Front left post of a machine's lower bay; it also carries the bay's door. Heights are from its foot, widths from its outer left face.

- Stands on the base frame and reaches the underside of the deck, 730 mm higher.
- 40 x 40 mm rails butt against its right and rear faces over the top 40 mm, and their outer sides lie flush with it.
- Two hinge leaves lie on its front face. Their M5 screws are 23 mm from the left, at heights of 82, 118, 572 and 608 mm.
- The door weighs 7.5 kg, with its centre 314 mm from the hinge pins. The hinges are 490 mm apart, and the door swings through 180°.
- From above, at worst the deck's whole 810 N.
- Indoors; 30 a year.

Weight is no problem for this post: 810 N on the roughly 283 mm² left beside a screw hole is under 3 MPa. What shapes it are the flush rails and the door's screws.

A 40 x 40 x 2 mm S235 tube, sawn to 730 mm, matches the rails and is welded to them.

The door tries to tip off its upper hinge with 74 N x 314 / 490 = 47 N. That is little, but an M5 thread cut straight into a 2 mm wall would have only 2.5 turns, and they would wear each time the door is refitted. Loose nuts are no better: they would have to be held from the open top, 122 to 648 mm down the tube. So the front wall has four 7 mm holes for M5 rivet nuts, which are set from outside. The rear wall stays whole at those heights.

There is also a 4 mm hole at mid-height in the rear face.

CAD program (CadQuery, mm):

```python
"""Hinge post, about the middle of the tube: +x is the rear, +y the left, +z up."""

import cadquery as cq

SIDES = (-1, 1)
TUBE, TUBE_R = 40, 3
TUBE_WALL, TUBE_VENT = 2, 4
BASE_Z = 90
DECK_Z = 875
DECK_T = 15
SILL_Z, BAY_Z = BASE_Z + TUBE, DECK_Z - DECK_T
DOOR_GAP = 2
BUTT_X = TUBE + DOOR_GAP / 2
BUTT_PITCH = 490
BUTT_HOLES = 36
RIVET_NUT_D = 7


def corners(across, along):
    return [(i * across / 2, j * along / 2) for i in SIDES for j in SIDES]


def box_tube(length, width=TUBE):
    """Frame tube along z about its middle, vented for welding on its +x face."""
    bore = (
        cq.Workplane("XY")
        .box(TUBE - 2 * TUBE_WALL, width - 2 * TUBE_WALL, length)
        .edges("|Z")
        .fillet(TUBE_R - TUBE_WALL)
    )
    vent = cq.Workplane("YZ").circle(TUBE_VENT / 2).extrude(TUBE)
    return cq.Workplane("XY").box(TUBE, width, length).edges("|Z").fillet(TUBE_R).cut(bore).cut(vent)


rivet_nut_holes = (
    cq.Workplane("YZ")
    .pushPoints(
        [
            (TUBE / 2 - BUTT_X + BUTT_HOLES / 2, hinge + hole - TUBE / 2)
            for hinge, hole in corners(BUTT_PITCH, BUTT_HOLES)
        ]
    )
    .circle(RIVET_NUT_D / 2)
    .extrude(-TUBE)
)

result = box_tube(BAY_Z - SILL_Z).cut(rivet_nut_holes)
```
